Fitters sometimes need to reach the end of a press's drive screw through the lid of its belt case. This cap closes that opening the rest of the time. Heights are from the lid's top face.
- Lid: 3 mm thick, with a 47 mm bore that has a 0.3 mm chamfer at the top.
- Below it, a bearing's outer ring, 47 mm across, may float upward. Its top is at −4.5 mm, and the cap should limit the float to between 1 and 2 mm.
- The screw's end and the bearing's inner ring turn at the same height, within 32.1 mm diameter, and must never touch the cap.
- It must keep out dust and splashes (IP54), stay put by itself and come off with a screwdriver, without loose screws that could fall into the case.
- 300 a year.

Since loose screws are ruled out, one O-ring both seals the cap and holds it. The cap is turned from 6061 bar, recessed and notched on the mill, then anodised.

A 46.9 mm spigot enters the bore. Its groove, 2 mm wide and 44.6 mm in diameter, takes a 1.5 mm cord. The space to the bore is 1.2 mm, so the cord is squeezed by a fifth. That is a firm push fit.

The spigot reaches down 3 mm, which leaves the bearing's outer ring 1.5 mm of float. A recess in its underside, 40 mm across and 2 mm deep, gives the turning parts 3.5 mm instead, so they stay clear even if the outer ring rises.

The 52 mm rim lies on the lid and is 2.5 mm high. At one side a notch 0.9 mm high and 2 mm deep takes the screwdriver's blade.

CAD program (CadQuery, mm):

```python
"""Round cap."""

import cadquery as cq

edge_break = 0.3
end_d = 47
cap_d, cap_h, cap_spigot, cap_play = 52, 2.5, 3, 0.1
cap_groove_w = 2
cap_groove_d = 44.6
pry_y, pry_h = 24, 0.9  # a notch at the back takes a screwdriver
cap_room_d, cap_room = 40, 2  # clears the screw and the inner ring

cap_r = (end_d - cap_play) / 2
cap_profile = [(0, -cap_spigot), (cap_r, -cap_spigot), (cap_r, -cap_groove_w), (cap_groove_d / 2, -cap_groove_w), (cap_groove_d / 2, 0), (cap_d / 2, 0),
               (cap_d / 2, cap_h), (0, cap_h)]

part = (
    cq.Workplane("XZ")
    .polyline(cap_profile).close()
    .revolve(360, (0, 0, 0), (0, 1, 0))
    .faces("<Z").edges().chamfer(edge_break)
    .faces(">Z").edges().chamfer(0.5)
)

room = cq.Workplane("XY", origin=(0, 0, -cap_spigot)).circle(cap_room_d / 2).extrude(cap_room)
notch = (
    cq.Workplane("XY", origin=(0, pry_y, 0))
    .box(cap_d, cap_d, pry_h, centered=(True, False, False))
)

result = part.cut(room).cut(notch)
```
